Our transfer switch has an opening in the top of its mechanism case for auxiliary switches that customers may add later. Until then, and while they fit them, a 12 mm test finger must not reach the moving parts below. We need a guard there, 8,000 a year.

Take x to the right and y up from the main shaft, and depth forward from the plane between the two cam slides. The opening runs from x -3 to 27.5 and depth -3 to 52, in a wall between y 46 and 50. The crank sweeps a radius of 43.5 at depth 8 to 14. The cam slides and the rear plate reach y 45, up to depth 6.5. The front plate's face is at depth 30.5, with M3 threads at (3, 14) and (24, 14); the shaft there is 14 in diameter.

Switch plungers need a way down at x 8 to 18, depth 38 to 50, to the auxiliary cam, which turns with the shaft and sweeps a radius of 16 at that depth. Ribs of the case close the space in front of depth 55.5. Indoors, with grease about.

The crank sweeps a circle, so the guard is a piece of a drum round the same axis. Over the crank its outside radius is 46.7 with a 2 mm wall, which leaves about 1 mm to the crank. From depth 21 forward nothing reaches so far out, and it steps in to 43.3.

A drum falls away sideways. At x 27 its front part is only 34 high, 12 mm below the case wall, and a finger would get past. A side wall on the right closes that gap. At the back a thin ledge runs 0.3 mm above the cam slides. The front end stops at depth 55, half a millimetre from the case's ribs.

The plungers pass through a slot 10 x 12, too narrow for the 12 mm finger. A foot 2.5 thick sits on the front plate and takes two M3 screws. The guard is 29.7 wide, so it fits within the 30.5 opening.

Injection moulding in flame-retardant, glass-filled PA6 gives drum, walls, ledge and foot in one shot; one slide in the mould forms the plunger slot.

CAD program (CadQuery, mm):

```python
"""Crank guard. A stepped drum under the opening for auxiliary switches; it keeps fingers from crank and cam slides, and lets their plungers through to the auxiliary cam. Origin on the main shaft."""

import math
import cadquery as cq

DRAFT = 0.5
PLAY = 0.2  # round moulded and stamped pieces
SMALL_CLEAR = 3.3
CASE_TOP = 50
HATCH = (-3, 27.5, -3, 52)  # opening for auxiliary switches: x and z
GUARD_RADII, GUARD_STEP, GUARD_WALL = (46.7, 43.3), 21, 2  # the stepped drum under that opening
GUARD_FOOT = 2.5
GUARD_SCREWS = [(3, 14), (24, 14)]
GUARD_FRONT = HATCH[3] + 3
LEVER_SLOT = (8, 18, 38, 50)  # in the drum, for the auxiliary switches' plungers: x and z
AUX_RADII = (11, 16)
SLIDE_HALF = 45
PLATE_THICK = 3
REAR_PLATE_Z = 3.5
FRONT_PLATE_Z = 27.5


def block(x0, x1, y0, y1, start, end, radius=0, draft=0):
    sketch = cq.Sketch().rect(x1 - x0, y1 - y0)
    if radius:
        sketch = sketch.vertices().fillet(radius).reset()
    solid = (
        cq.Workplane("XY")
        .center((x0 + x1) / 2, (y0 + y1) / 2)
        .placeSketch(sketch)
        .extrude(abs(end - start), taper=draft)
    )
    if end < start:
        solid = solid.mirror("XY")
    return solid.translate((0, 0, start))


def drum(diameter, start, end, blend=0):
    long, way = abs(end - start), 1 if end > start else -1
    tip = diameter / 2 - long * math.tan(math.radians(DRAFT))
    solid = cq.Workplane(
        obj=cq.Solid.makeCone(diameter / 2, tip, long, cq.Vector(0, 0, start), cq.Vector(0, 0, way))
    )
    if blend:
        solid = solid.edges(">Z" if end > start else "<Z").fillet(blend)
    return solid


(wide, narrow), wall = (2 * radius for radius in GUARD_RADII), GUARD_WALL
back, plate, front = REAR_PLATE_Z + PLATE_THICK + PLAY, FRONT_PLATE_Z + PLATE_THICK, GUARD_FRONT
left, right, ledge = HATCH[0] + 2 * PLAY, HATCH[1] - 2 * PLAY, (SLIDE_HALF + 0.3, GUARD_RADII[0] + PLAY)

guard = (
    drum(wide, back, GUARD_STEP)
    .union(drum(narrow, GUARD_STEP, front))
    .union(block(left - 1, right + 1, 0, ledge[1], back, back + wall, draft=DRAFT))
    .union(block(left - 1, left + wall, 0, GUARD_RADII[0] - 2 * PLAY, GUARD_STEP, HATCH[3] - 2, draft=DRAFT))
    .union(block(right - wall - 2 * PLAY, right + 1, 0, ledge[0], back, front, draft=DRAFT))
    .cut(drum(wide - 2 * wall, back, GUARD_STEP - wall, blend=0.6))
)

# The foot on the front plate, and a ledge over the cam slides
screws = (
    cq.Workplane("XY", origin=(0, 0, plate))
    .pushPoints(GUARD_SCREWS)
    .circle(SMALL_CLEAR / 2)
    .extrude(GUARD_FOOT)
)
guard = (
    guard.cut(drum(narrow - 2 * wall, GUARD_STEP - wall, plate, blend=0.6))
    .cut(drum(narrow - 2 * wall, front, plate + GUARD_FOOT, blend=0.6))
    .intersect(block(left, right, GUARD_SCREWS[0][1] - 5, CASE_TOP, back, front, 2, DRAFT))
    .union(block(left, right, *ledge, back, HATCH[2] + 2, draft=DRAFT))
    .cut(screws)
    .cut(block(*LEVER_SLOT[:2], AUX_RADII[1], CASE_TOP, *LEVER_SLOT[2:]))
)

result = guard
```
